- The last piece of a 16 kg robot arm, to which users bolt their grippers.
- Outer face to ISO 9409-1-50-4-M6: 63 h7 outside, 31.5 H7 pilot, and on a 50 mm circle four M6 threads at 45° and one 6 H7 pin hole at 90°.
- Datum: the face of the steel adapter behind it, 63 mm across, with a central bore of 16 mm, 2.5 mm deep. The adapter has eight M4 threads on a 50 mm circle, the first at 22.5°.
- The tool face must lie 10 mm in front of the datum.
- The wrist's last axis gives up to 73 N m of torque.
- Nothing may stand out of the tool face. Washed with coolant, IP67.
- 600 a year.

Users bolt and unbolt grippers here for years, so threads and pilot should be steel. The disc is turned from C45. Its pilot and holes are then milled in one set-up, which keeps the pattern true to the pilot, and the piece is blackened.

Two hole patterns share the 50 mm circle. The eight M4 fixing screws sit 22.5° from the tool's threads and pin hole. That is 9.75 mm between centres, which leaves 2.75 mm of steel between a counterbore and its neighbour. The heads are sunk 4.5 mm, below the tool face.

Friction carries the torque. Eight screws at a cautious 5 kN each give 8 × 5,000 × 0.15 × 0.025 = 150 N m against 73 N m.

The 31.5 mm pilot is 6 mm deep in the 10 mm disc. On the back, a spigot of 15.96 mm, 2 mm high, centres the flange in the adapter. The M6 threads run right through for full engagement.

The part in OpenSCAD (millimetres):

```openscad
// Tool flange. The face of ISO 9409-1-50-4-M6.

$fn = 192;
eps = 0.01;

FLANGE_OUT = 123;

function polar(radius, angle) = [radius * cos(angle), radius * sin(angle)];
function circle_of(count, pcd, first = 0) =
    [for (k = [0 : count - 1]) polar(pcd / 2, first + 360 * k / count)];

M4_CLEARANCE = 4.5;
M4_COUNTERBORE = 8;
FIT = 0.02;

WRIST_FRONT = 67;
WAVE_FACE = 35;
FLANGE_BOLTS = circle_of(8, 50, 22.5);
// ISO 9409-1-50-4-M6
FLANGE_D = 63;
FLANGE_PILOT = 31.5;
FLANGE_PCD = 50;
// between the reducer's own bolt circle and the flange's
ADAPTER_THICK = 11;
ADAPTER_PILOT = 16;
FLANGE_THICK = FLANGE_OUT - WRIST_FRONT - WAVE_FACE - ADAPTER_THICK;

PILOT_DEPTH = 6;
SPIGOT = 2;
SPIGOT_CHAMFER = 0.3;
CHAMFER = 0.5;
SINK = 4.5;

module tool_flange() {
    spigot_r = ADAPTER_PILOT / 2 - FIT;
    outer_r = FLANGE_D / 2;
    pilot_r = FLANGE_PILOT / 2;

    rotate_extrude()
        polygon([
            [0, -SPIGOT],
            [spigot_r - SPIGOT_CHAMFER, -SPIGOT],
            [spigot_r, -SPIGOT + SPIGOT_CHAMFER],
            [spigot_r, 0],
            [outer_r - CHAMFER, 0],
            [outer_r, CHAMFER],
            [outer_r, FLANGE_THICK - CHAMFER],
            [outer_r - CHAMFER, FLANGE_THICK],
            [pilot_r + CHAMFER, FLANGE_THICK],
            [pilot_r, FLANGE_THICK - CHAMFER],
            [pilot_r, FLANGE_THICK - PILOT_DEPTH],
            [0, FLANGE_THICK - PILOT_DEPTH]
        ]);
}

module through_holes(spots, d) {
    for (spot = spots)
        translate([spot[0], spot[1], -1])
            cylinder(d = d, h = FLANGE_THICK + 2);
}

module tool_flange_holes() {
    // adapter screws
    through_holes(FLANGE_BOLTS, M4_CLEARANCE);
    for (spot = FLANGE_BOLTS)
        translate([spot[0], spot[1], FLANGE_THICK - SINK])
            cylinder(d = M4_COUNTERBORE, h = SINK + eps);

    // tool screws
    through_holes(circle_of(4, FLANGE_PCD, 45), 6);

    // tool pin
    through_holes([[0, FLANGE_PCD / 2]], 6);
}

difference() {
    tool_flange();
    tool_flange_holes();
}
```
